Top float layer for one half of the belly, for 1,500 m. Datum: vehicle centre on the floor's flat underside; x lengthwise, y outward, z down. The next layer starts at z 85.

Hull outline: corners (±1160, 520) R300 and (±600, 700) R900. The skin's inner face is 8 mm inside it to z 40, then slopes from 9.5 mm at z 45 to 42.4 mm at z 85.

Keep clear, by diameter: 190 at (±880, 0); 180 at (−680, 270); 130 at (±540, 425); 90 at (−330, 440); 70 at (±715, 490), (±810, 150); 46 at (±1075, 320); 36 at (±110, 470), (±840, 250); 32 at (±200, 485), (±200, 565), (±490, 87), (±490, 243).

Threaded inserts, 18 mm, sit at (±280, 655), (±520, 655). The floor shuts the wells on top, yet they must flood. The other half repeats by a half turn. Four yearly.

Syntactic foam gives lift at this depth, and a slab routed on a vacuum table needs no mould. Since the other half repeats by a half turn, one shape serves both.

The side follows the skin in four terraces: 9 mm inside the outline to 40 mm deep, then 16, 30 and 44 mm inside at 51, 68 and 85 mm. Each clears the skin by 1 mm or more. All wells go straight through; those for the 36 mm bushes are 37 mm.

The hard part is air. The floor lies flat on the foam, so a plain well would trap a bubble and upset the trim. Eleven grooves, 8 mm wide and 5 mm deep, run in the upper face from the wells out to the side, passing through other wells on their way. The slab is turned over to cut them. The two 190 mm wells lie on the centreline and vent through the 2 mm gap between the halves.

The part in CadQuery (millimetres):

```python
"""Belly core."""

import cadquery as cq

HULL_X, HULL_Y = 1160, 700
HULL = [(HULL_X, 520), (600, HULL_Y), (-600, HULL_Y), (-HULL_X, 520)]  # one side of the keel line
END_R, SIDE_R = 300, 900  # corner radii at the hull's ends and along its sides
BELLY_H = 260
SKIN = 5
CHINE, KEEL_INSET = (3, 45), 180  # the belly's side slopes in from this inset and depth under the floor
BELLY_LAYER = (BELLY_H - SKIN) / 3
TERRACES, TERRACE_INSET = 5, 11  # the steps of each layer follow the skin
BELLY_STEPS = [(round(TERRACE_INSET + (KEEL_INSET - CHINE[0]) * (BELLY_LAYER * k / TERRACES - CHINE[1]) / (BELLY_H - CHINE[1])), BELLY_LAYER * k / TERRACES)
               for k in range(1, TERRACES + 1)]
BELLY_CORE_STEPS = [(9, 40), *BELLY_STEPS[2:]]
CORE_GAP = 1
BUSH_HOLE = 37
BELLY_BUSHES = [(sx * x, sy * y) for x, y in ((110, 470), (840, 250)) for sx in (1, -1) for sy in (1, -1)]
EAR_X = (280, 520)
EAR_Y = 655
EARS = [(sx * x, EAR_Y) for x in EAR_X for sx in (1, -1)]
ANCHOR_D = 18
KEY_WELL, WIDE_KEY_WELL = 32, 70  # they drain the belly and let a key reach the screws under the floor
AIR_GROOVE_W, AIR_GROOVE_H = 8, 5  # grooves against the floor let the air out of the belly's wells
BALLAST_AT = (540, 425)
BALLAST_WELL = 130
LIFT_X = 1075
LIFT_Y = 320
LIFT_HOLE = 46
LIFTS = [(sx * LIFT_X, LIFT_Y) for sx in (1, -1)]
WELL_X, WELL_D = 880, 190  # Doppler log aft, belly camera forward
DROPS = [(330, 440), (-330, -440)]
DROP_WELL = 90
COMPENSATORS = [(810, 150), (-810, -150)]
LEVEL_THRUSTER = (715, 490)
BATTERY_Y = 525
SADDLE_BOLT = 40
BATTERY_SADDLE_X = 200
TRIM_Y = -165
TRIM_T = 20
STAND_X = 480
ROD_Y = 78
ARM_BASE = (680, 270)
ARM_WELL = 180
SIGNS = [(sx, sy) for sx in (1, -1) for sy in (1, -1)]
ARM_BASES = [(-ARM_BASE[0], -ARM_BASE[1]), ARM_BASE]
WELLS = [(WELL_X, 0), (-WELL_X, 0)]
BALLASTS = [(sx * BALLAST_AT[0], sy * BALLAST_AT[1]) for sx, sy in SIGNS]
BATTERY_SADDLES = [(sx * BATTERY_SADDLE_X, sy * BATTERY_Y) for sx, sy in SIGNS]
FLOOR_SADDLES = [(x, y + s * SADDLE_BOLT) for x, y in BATTERY_SADDLES for s in (1, -1)]
FLOOR_STANDS = [(sx * (STAND_X + TRIM_T / 2), TRIM_Y + sy * ROD_Y) for sx, sy in SIGNS]
KEY_WELLS = [(sx * x, sy * y, WIDE_KEY_WELL) for x, y in (LEVEL_THRUSTER, COMPENSATORS[0]) for sx, sy in SIGNS] + [
    (*p, KEY_WELL) for p in FLOOR_SADDLES + FLOOR_STANDS]
BELLY_OPENINGS = KEY_WELLS + [(*p, ARM_WELL) for p in ARM_BASES] + [(*p, DROP_WELL) for p in DROPS] + [(*p, WELL_D) for p in WELLS] + [(*p, BALLAST_WELL) for p in BALLASTS]
KEEL_CORE_OPENINGS = [(x, -y, d) for x, y, d in BELLY_OPENINGS + [(*p, BUSH_HOLE) for p in BELLY_BUSHES] if y <= 0]
BELLY_CORE_OPENINGS = KEEL_CORE_OPENINGS + [(*p, LIFT_HOLE) for p in LIFTS] + [(*p, ANCHOR_D) for p in EARS]
WELL_ROWS = [(BATTERY_SADDLE_X, BATTERY_Y - SADDLE_BOLT), (STAND_X + TRIM_T / 2, -TRIM_Y - ROD_Y), COMPENSATORS[0], (LIFT_X, LIFT_Y)]
AIR_GROOVES = [(sx * x, y) for x, y in WELL_ROWS for sx in (1, -1)] + [LEVEL_THRUSTER, (-LEVEL_THRUSTER[0], ARM_BASE[1]), (-DROPS[0][0], DROPS[0][1])]


def half_hull(inset, height):
    """The hull on one side of the keel line, moved inward; corner radii keep their centres."""
    keel_y = CORE_GAP - inset
    return (
        cq.Workplane("XY")
        .polyline([(HULL_X, keel_y), *HULL, (-HULL_X, keel_y)])
        .close()
        .offset2D(-inset, "intersection")
        .extrude(height)
        .edges("|Z").edges(">>Y[1]").fillet(END_R - inset)
        .edges("|Z").edges(">Y").fillet(SIDE_R - inset)
    )


piece = half_hull(*BELLY_CORE_STEPS[0])
for inset, height in BELLY_CORE_STEPS[1:]:
    piece = piece.union(half_hull(inset, height))

for x, y, d in BELLY_CORE_OPENINGS:
    piece = piece.cut(cq.Workplane("XY", origin=(x, y, -1)).circle(d / 2).extrude(BELLY_LAYER + 2))

for x, y in AIR_GROOVES:
    groove = cq.Workplane("XY").box(AIR_GROOVE_W, HULL_Y - y, AIR_GROOVE_H, centered=(True, False, False))
    piece = piece.cut(groove.translate((x, y, 0)))

result = piece
```
